On top of a hospital cart's cabinet is a shallow open pan for small things that needn't be locked up. This part covers it and is lifted off with one hand.

- It stands in a sunken seat, 3 mm deep, whose flat floor reaches out to 358.6 x 368.6 mm.
- Inside the seat rises a collar, 346 x 356 at its foot with 27 mm radii, 12 high, its sides leaning in 6° and its foot filleted by 3 mm. The collar must keep the cover from sliding off when the cart brakes.
- A bow handle of 8 mm rod is fixed on top, fore and aft, with M4 threads 108 mm apart.
- An arch crosses 195 mm above the seat; hand and handle must fit under it.
- No more than 1.5 kg without the handle.
- No seams or pockets that hold dirt; disinfectant daily.
- 500 a year.

Folding the lid from sheet would leave four corners to weld and grind. Drawing it gives a smooth shell with no seams, and the shape is shallow enough for one stroke: 45 mm deep, with corner radii of 32 and an upper edge of 14. The die is the price for that.

304 stands most disinfectants, though chlorine left to dry can pit it. At 0.8 mm the shell weighs about 1.1 kg.

The rim is 356 x 366, so it stands 1.3 mm inside the edge of the seat's flat floor. Inside, it has about 4 mm to the collar's side and 1.5 to the fillet at its foot: it drops on without aiming, yet can't slide off. The walls lean in 6°, like the collar's, which also frees the part from the die.

A height of 45 leaves 150 mm under the arch for handle and hand. Two holes of 4.5 mm, 108 apart, take the handle's screws. They are pierced after drawing, when the rim is trimmed.

The part in CadQuery (millimetres):

```python
"""Lid."""

from math import cos, radians, tan
import cadquery as cq

CLEAR = {3: 3.4, 4: 4.5, 5: 5.5, 6: 6.6, 8: 9}  # clearance holes; a hole of the screw's own size is tapped
LID = (356, 366, 32)
LID_H = 45
LID_T = 0.8
LID_DRAFT = 6
LID_EDGE = 14
PULL_PITCH = 108


def slope(angle):
    return tan(radians(angle))


def oblong(width, length, radius):
    return cq.Sketch().rect(width, length).vertices().fillet(radius)


def lid_form(depth=0):
    sections = []
    for z in (0, LID_H - depth):
        inset = z * slope(LID_DRAFT) + depth / cos(radians(LID_DRAFT))
        section = oblong(LID[0] - 2 * inset, LID[1] - 2 * inset, LID[2] - inset)
        sections.append(section.moved(cq.Location(cq.Vector(0, 0, z))))
    return (
        cq.Workplane("XY")
        .placeSketch(*sections)
        .loft(ruled=True)
        .faces(">Z")
        .edges()
        .fillet(LID_EDGE - depth)
    )


holes = cq.Workplane("XY").rarray(1, PULL_PITCH, 1, 2).circle(CLEAR[4] / 2).extrude(LID_H + 1)

result = lid_form().cut(lid_form(LID_T)).cut(holes)
```
